- Datum: centre of a bottle tray in plan; x right, y back; z from the top edge of the plinth below.
- The part covers the left end of a robot's dispenser plinth and carries the tray with its wash bottles, 25 N in all.
- Plinth: upright sheet walls with outside faces at y ±58.5 and x -109.2. M3 nuts sit in them at z -6: front x -69 and 70, back x 1.
- Right: the side wall of a dispenser box, at x 111, whose lower edge is at z 4.5.
- Tray: 216 x 114 mm, flat below, with two blind holes 6.5 mm across and 2 mm deep at x ±80, y 0. It must stay in place, yet lift off by hand.
- Spilt wash liquid or 70% ethanol must run off outside the plinth.
- Annual need: 60.

This is a shallow lid that has to shed liquid and hold a tray. I cut it by laser from 1.5 mm 5052-H32, which folds without cracking, and paint it white.

The top is 221.5 x 120 mm, so the whole tray rests on it. Flanges 15 mm deep hang down at front, back and left. They overlap the plinth's walls by 11 mm on the outside, so a spill drips off beyond them. The right edge stays flat and ends 0.5 mm short of the dispenser box. Left open, this gap would let a spill into the plinth. Once the box is on, I therefore close it along its whole 120 mm with a bead of neutral-cure silicone 2 mm wide, which stays clear of the tray, 3 mm from the box. The bead must be cut before the box can come off, and laid anew afterwards.

Three 3.4 mm holes in the flanges meet the plinth's nuts, 5 mm clear of the bends. Taken as a strip between front and back flanges, the top sags 5 x 25 x 120³ / (384 x 70,000 x 62) = 0.13 mm under the bottles, so it needs no rib.

Two 4.2 mm holes at x ±80 take pressed-in M3 nuts. The button screws in them have heads 5.7 mm across and 1.65 mm high. These enter the tray's blind holes and locate it, and it still lifts straight off.

CAD program (build123d, mm):

```python
"""Tray cover. The tray's centre is at x -16, y 380 here; z = 0 is the cover's top face, 4 mm above the plinth's top edge."""

import math
from build123d import *

UP = (0, 0, 1)
DOWN = (0, 0, -1)
NORTH = (0, 1, 0)
SOUTH = (0, -1, 0)
LOW, CUT = (Align.CENTER, Align.CENTER, Align.MIN), Mode.SUBTRACT
CLEAR = {2: 2.4, 3: 3.4, 4: 4.5, 5: 5.5, 6: 6.6}  # clearance holes; a tapped hole has the screw's size


def rectangle(x0, x1, y0, y1):
    return [(x0, y0), (x1, y0), (x1, y1), (x0, y1)]


def level(z, places, x=0, y=0):
    return [(x + u, y + v, z) for u, v in places]


SHEET = 1.5
REAR = 440
BAY_X = 497
BOX_Y = 320
PLINTH_X = -127
WORLD = Location()
BOX_X = (95, BAY_X - 1)
BOX_HEM = 120
TRAY_TOP = 135
BOX_SCREW_Z = 125
PLINTH_FRONT, PLINTH_BACK = (-85, 54, 131, 292, 460), (-15, 131, 460)
TRAY_AT = ((PLINTH_X + BOX_X[0]) / 2, (BOX_Y + REAR) / 2)
TRAY_PEGS = [(-80, 0), (80, 0)]  # screw heads that locate the tray
CLINCH_HOLE = 4.2


def spots(frame, points, way=UP):
    return [frame * Plane(p, z_dir=way).location for p in points]


def block(x0, x1, y0, y1, z0, z1, mode=Mode.ADD):
    with Locations((x0, y0, z0)):
        Box(x1 - x0, y1 - y0, z1 - z0, align=Align.MIN, mode=mode)


def studs(points, d, height, way=UP, mode=Mode.ADD):
    with Locations(*spots(WORLD, points, way)):
        Cylinder(d / 2, height, align=LOW, mode=mode)


def holes(points, d, depth, way=UP):
    studs(points, d, depth, -Vector(way), CUT)


def pan(outline, drops, t=SHEET):
    """Sheet with its outer face on z = 0 and a flange of that drop folded down from each edge; the outline runs anticlockwise."""
    corners = [Vector(p) for p in outline]
    along = [(b - a).normalized() for a, b in zip(corners, corners[1:] + corners[:1])]
    inset = [2 * t * bool(drop) for drop in drops]
    flat = [p + (along[k] * inset[k - 1] - along[k - 1] * inset[k]) / along[k - 1].cross(along[k]).Z for k, p in enumerate(corners)]
    lap = [(t * math.tan(math.radians(along[k - 1].get_angle(along[k])) / 2) - 0.15) * bool(drops[k - 1] and drops[k]) for k in range(len(drops))]
    with BuildPart() as part:
        with BuildSketch():
            Polygon(*flat, align=None)
        extrude(amount=t, dir=DOWN)
        for k, drop in enumerate(drops):
            if drop:
                nxt = (k + 1) % len(drops)
                edge, length = Plane(flat[k], x_dir=along[k].cross(Vector(UP)), z_dir=-along[k]), (flat[nxt] - flat[k]).length
                with BuildSketch(edge):
                    with BuildLine():
                        RadiusArc((0, 0), (2 * t, -2 * t), 2 * t)
                        Polyline((2 * t, -2 * t), (2 * t, -drop), (t, -drop), (t, -2 * t))
                        RadiusArc((t, -2 * t), (0, -t), -t)
                        Line((0, -t), (0, 0))
                    make_face()
                extrude(amount=length, dir=along[k])
                with Locations(edge):
                    block(t, 2 * t, -drop, -2 * t - 0.5, -length - lap[nxt], lap[k])
    return part.part


drop = TRAY_TOP - BOX_HEM
with BuildPart() as part:
    add(pan(rectangle(PLINTH_X, BOX_X[0] - 0.5, BOX_Y, REAR), [drop, 0, drop, drop]))  # silicone closes the gap to the box
    holes([(x, BOX_Y, BOX_SCREW_Z - TRAY_TOP) for x in PLINTH_FRONT[:2]], CLEAR[3], SHEET, SOUTH)
    holes([(PLINTH_BACK[0], REAR, BOX_SCREW_Z - TRAY_TOP)], CLEAR[3], SHEET, NORTH)
    holes(level(0, TRAY_PEGS, *TRAY_AT), CLINCH_HOLE, SHEET)

result = part.part
```
